- Turns a wafer robot's forearm: the upper arm's toothed belt drives it, and it drives the elbow shaft.
- Datum: the shaft's axis, with z 0 at the lower face of the elbow's bearings; all below is negative.
- Belt: pitch 3, 9 wide, steel cords, running from z -13 to -4. The far pulley has 64 teeth, and the forearm must turn twice as far as the arm.
- Shaft: 12 across, ending at z -14.5, with a round-ended key 3 × 3 × 6 at z -5 that stands 1.2 out.
- Nut: M12 × 1, 15 across flats, z -14.5 to -11.5. Through the pulley it clamps the bearings' inner rings, 17.9 across.
- Another part begins at z -16.4.
- The pulley is pushed up from below into the hanging belt.
- Peak torque: 4 N m.
- 60 a year.

Half of 64 gives 32 teeth, and with pitch 3 an outside of 29.8. For 60 pulleys a year a special tooth cutter isn't worth buying, so the gaps are drilled: 32 holes of 1.9 that break out through the rim. The rest is milled from 6061 plate; the bore is reamed and its keyway broached.

There is a flange on the lower side only, 33 across. It keeps the belt from dropping, and the open top lets the pulley slide up into the belt.

The pulley is also the spacer that preloads the bearings. Its hub, 17.5 across and 3 high, presses on the inner rings alone. The nut sits in a recess of 24, which leaves about 3 round its corners for a socket and keeps it within the pulley's height of 15.

At 4 N m the key pushes with 4 / 0.006 = 670 N. On its flat flank, 3 × 1.2, that is about 185 MPa, under the alloy's yield of about 275.

The part in CadQuery (millimetres):

```python
"""Elbow pulley. Keyed to its shaft; the nut in its recess preloads the bearings.

Here z 0 is the flange's upper face, 14 below the bearings' lower face.
"""

import math
import cadquery as cq

SNUG = 0.02
ARM_COLLAR = 17.5
BELT_PITCH = 3
BELT_WIDE = 9
BELT_FAR = 32
BELT_GAP = 1.9
PULLEY_HUB = 3
PULLEY_FLANGE = 1
PULLEY_SEAT = 12
NUT_RECESS = (24, 3.5)
KEY = 3
KEY_ROOF = 7.4

pulley_radius = BELT_PITCH * (BELT_FAR / (2 * math.pi) - 0.125)
pulley_width = BELT_WIDE + 2

# The gaps are drilled from above, and end a millimetre short.
gaps = (
    cq.Workplane("XY")
    .workplane(offset=1)
    .polarArray(pulley_radius - 0.075 * BELT_PITCH, 0, 360, BELT_FAR)
    .circle(BELT_GAP / 2)
    .extrude(pulley_width - 1)
)
belt_teeth = cq.Workplane("XY").circle(pulley_radius).extrude(pulley_width).cut(gaps)

top = pulley_width + PULLEY_HUB
flange = round(2 * pulley_radius) + 3
bottom = cq.Workplane("XY").workplane(offset=-PULLEY_FLANGE)

pulley = (
    belt_teeth
    .union(bottom.circle(flange / 2).extrude(PULLEY_FLANGE))
    .union(
        cq.Workplane("XY")
        .workplane(offset=pulley_width)
        .circle(ARM_COLLAR / 2)
        .extrude(PULLEY_HUB)
    )
    .cut(bottom.circle((PULLEY_SEAT + SNUG) / 2).extrude(top + PULLEY_FLANGE))
    .cut(bottom.box(KEY_ROOF, KEY, top + PULLEY_FLANGE, centered=(False, True, False)))
    .cut(bottom.circle(NUT_RECESS[0] / 2).extrude(NUT_RECESS[1]))
)

result = pulley
```
